- Clamps a soldering tip and its heater to the iron's barrel. Operators undo it by hand, cold, to change tips.
- Datum: the barrel's lower end; sizes run down from it.
- The barrel has an outside thread M12 x 1 over its last 9.5 mm. A 14 mm neck begins 12 mm above the datum.
- The heater's 10 mm flange lies from 0 to 2 mm.
- The tip's collar, 10.6 mm in diameter, reaches from 2 to 27 mm. Below it the tip is 9 mm across, and its point is at 57.5 mm.
- Tip and flange must be pressed up against the barrel's end.
- At 32 mm down, a wire guide passes 16 mm from the axis. The lowest 20 mm of the tip must stay free.
- Up to 450 °C, with flux. 400 a year.

The push has to come from below the tip's collar, so the nut is a long sleeve. An 11 mm bore passes over the collar and ends in a step to 9.2 mm. That step catches the collar 27 mm down and pulls tip, heater flange and barrel together.

Five millimetres of metal under the step carry the pull. The lower end tapers from 15.5 to 12 mm and stops 32 mm down, so 25.5 mm of tip stands free and the wire guide has room.

The thread runs 13 mm in from the top, and the nut ends 1 mm short of the neck, so it tightens on the tip and not on the barrel. The outside is knurled for the fingers.

I turn it from 303 stainless. It stands the heat and flux, and it seizes less readily on a stainless thread than 304 would.

The model, in build123d:

```python
"""Sleeve nut. z runs up its axis; the barrel's lower end, from which the brief's sizes run down, is at z = -60."""

import math
from build123d import *

UP, DOWN, LEFT, RIGHT, FRONT, REAR = (Vector(v) for v in [(0, 0, 1), (0, 0, -1), (-1, 0, 0), (1, 0, 0), (0, -1, 0), (0, 1, 0)])
CUT = Mode.SUBTRACT
BARREL_THREAD = (12, 1)
SLEEVE_NUT_D = 15.5
SLEEVE_NUT_Z = (-49, -87, -92)
TIP_D = 9
HOLES = []
DRILLED = True  # False leaves the holes in their table only: the blank


def at(point, way=UP, x=None):
    """A place whose z axis points that way."""
    return Plane(origin=point, z_dir=way, x_dir=x).location


def outline(points, radii=()):
    face = Face(Wire.make_polygon([Vector(p) for p in points]))
    for point, r in zip(points, radii):
        if r:
            face = face.fillet_2d(r, [face.vertices().sort_by_distance(point)[0]])
    return face


def spun(profile):
    return Solid.revolve(outline([(r, 0, z) for r, z in profile]), 360, Axis.Z)


def turned(profile, place=Location(), mode=Mode.ADD):
    """Revolves a profile of (radius, z) about the place's z axis."""
    revolve(place * outline([(r, 0, z) for r, z in profile]), Axis.Z.located(place), mode=mode)


def holes(seats, way, d, depth, tap=0, start=0, sink=None, mouth=0, kind="drill"):
    """Holes that run from start to depth under the seats, against way. kind: drill (ends in its point), flat, ream or bore.
    tap: the pitch of a thread of diameter d; with kind drill, its core hole goes two pitches further. sink: a counterbore (diameter, height) over the seat; mouth: a 90 degree countersink's diameter."""
    HOLES.extend(dict(at=Vector(s), way=Vector(way), d=d, depth=depth, tap=tap, start=start, sink=sink, mouth=mouth, kind=kind) for s in seats)
    r = d / 2
    profile = [(0, sink[1]), (sink[0] / 2, sink[1]), (sink[0] / 2, 0), (r, 0)] if sink else [(0, -start), (mouth / 2, -start), (r, r - mouth / 2 - start)] if mouth else [(0, -start), (r, -start)]
    profile.append((r, -depth))
    if tap and kind == "drill":
        r, depth = r - tap / 2, depth + 2 * tap
        profile += [(r, 2 * tap - depth), (r, -depth)]
    profile.append((0, -depth - r * math.tan(math.radians(31)) * (kind == "drill")))
    if DRILLED:
        with Locations(*[at(s, way) for s in seats]):
            add(spun(profile), mode=CUT)


r, (z0, z1, z2), (thread, pitch) = SLEEVE_NUT_D / 2, SLEEVE_NUT_Z, BARREL_THREAD
with BuildPart() as nut:  # knurled
    turned([(0, z2), (6, z2), (r, z1 - 1), (r, z0 - 0.5), (r - 0.5, z0), (0, z0)])
    holes([(0, 0, z0)], UP, thread - pitch, z0 - z1, kind="flat")
    holes([(0, 0, z0)], UP, thread, 13, pitch, kind="flat")
    holes([(0, 0, z0)], UP, TIP_D + 0.2, z0 - z2 + 1, kind="flat")

result = nut.part
```
